The right end of a gantry's bridge has to be joined to the carriage beneath it. The datum is the middle of the carriage's rear edge, on its top face. The carriage offers two M6 threads, 8 mm deep, 30 mm to each side and 6.5 mm ahead of that edge. The bridge rail stands on edge with its back face 15 mm ahead of it. The rail comes from the left and ends at the middle; its end housing, 86 mm high, goes on for 52 mm to the right. Two slots in the rail's back take M5 nuts at heights of 16 and 70 mm. Weight ahead of the joint tips it forward with 2.2 N m, and the drive pushes it with up to 57 N. It works indoors; make 25 a year.

An upright plate fills the 15 mm between the carriage's rear edge and the rail, so it is milled from 15 mm 6061 with no bends or welds. It is 118 mm wide and 86 mm high, and backs the end housing as well as the rail. The inner part of the top is stepped down to 77 mm.

Four M5 screws, 44 and 58 mm to the left, reach the nuts in both slots. Their 54 mm spacing in height keeps the rail upright.

The two M6 screws go in from the top, down 11 mm bores to seats 33 mm above the carriage. An M6 x 40 then has 7 mm of thread in the 8 mm available. When the drive brakes on the way forward, the bridge pushes on with up to 57 N, about 43 mm up at the rail's middle: 57 x 43 = 2450 N mm more. The whole forward moment acts on a lever of only 8.5 mm, from screw to front edge: (2200 + 2450) / 8.5 = 550 N, shared by two screws. A tightened M6 clamps with several thousand N, so the joint stays shut. The price is a wall of 1 mm behind each bore.

The part in OpenSCAD (millimetres):

```openscad
// Right bridge mount.

$fn = 96;

CLEAR_M5 = 5.5;
CLEAR_M6 = 6.6;
SPOTFACE_M6 = 11;
TRACK_X = 20;  // half the distance of the tracks
HOUSING_Y = 43;  // half the end housing
BACK_SLOT = 27;
CARRIAGE_L = 100;
SLIDE_SCREW = 10;
MOUNT_HOLE_X = 43.5;  // from the carriage's middle to its M6 threads
MOUNT_T = 15;
MOUNT_H = 2 * HOUSING_Y;
MOUNT_STEP = 77;
MOUNT_SEAT = 33;
MOUNT_SCREWS = [44, 58];
SIDES = [-1, 1];

inward = -1;
outer = 52;
step = 17;
step_fillet = 6.5;
eps = 0.01;

module face() {
    shape = [
        [-outer, 0],
        [MOUNT_SCREWS[1] + 8, 0],
        [MOUNT_SCREWS[1] + 8, MOUNT_STEP],
        [step, MOUNT_STEP],
        [step, MOUNT_H],
        [-outer, MOUNT_H]
    ];
    offset(r = -step_fillet) offset(delta = step_fillet)
        polygon([for (p = shape) [inward * p[0], p[1]]]);
}

// Screw hole up through the mount, with its seat sunk from the top
module counterbored(d, spotface, seat) {
    translate([0, 0, -eps])
        cylinder(d = d, h = MOUNT_H + 2 * eps);
    translate([0, 0, seat])
        cylinder(d = spotface, h = MOUNT_H - seat + eps);
}

difference() {
    rotate([90, 0, 0])
        linear_extrude(MOUNT_T)
            face();

    for (side = SIDES) {
        translate([side * (TRACK_X + SLIDE_SCREW), MOUNT_HOLE_X - CARRIAGE_L / 2, 0])
            counterbored(CLEAR_M6, SPOTFACE_M6, MOUNT_SEAT);

        for (x = MOUNT_SCREWS)
            translate([inward * x, eps, HOUSING_Y + side * BACK_SLOT])
                rotate([90, 0, 0])
                    cylinder(d = CLEAR_M5, h = MOUNT_T + 2 * eps);
    }
}
```
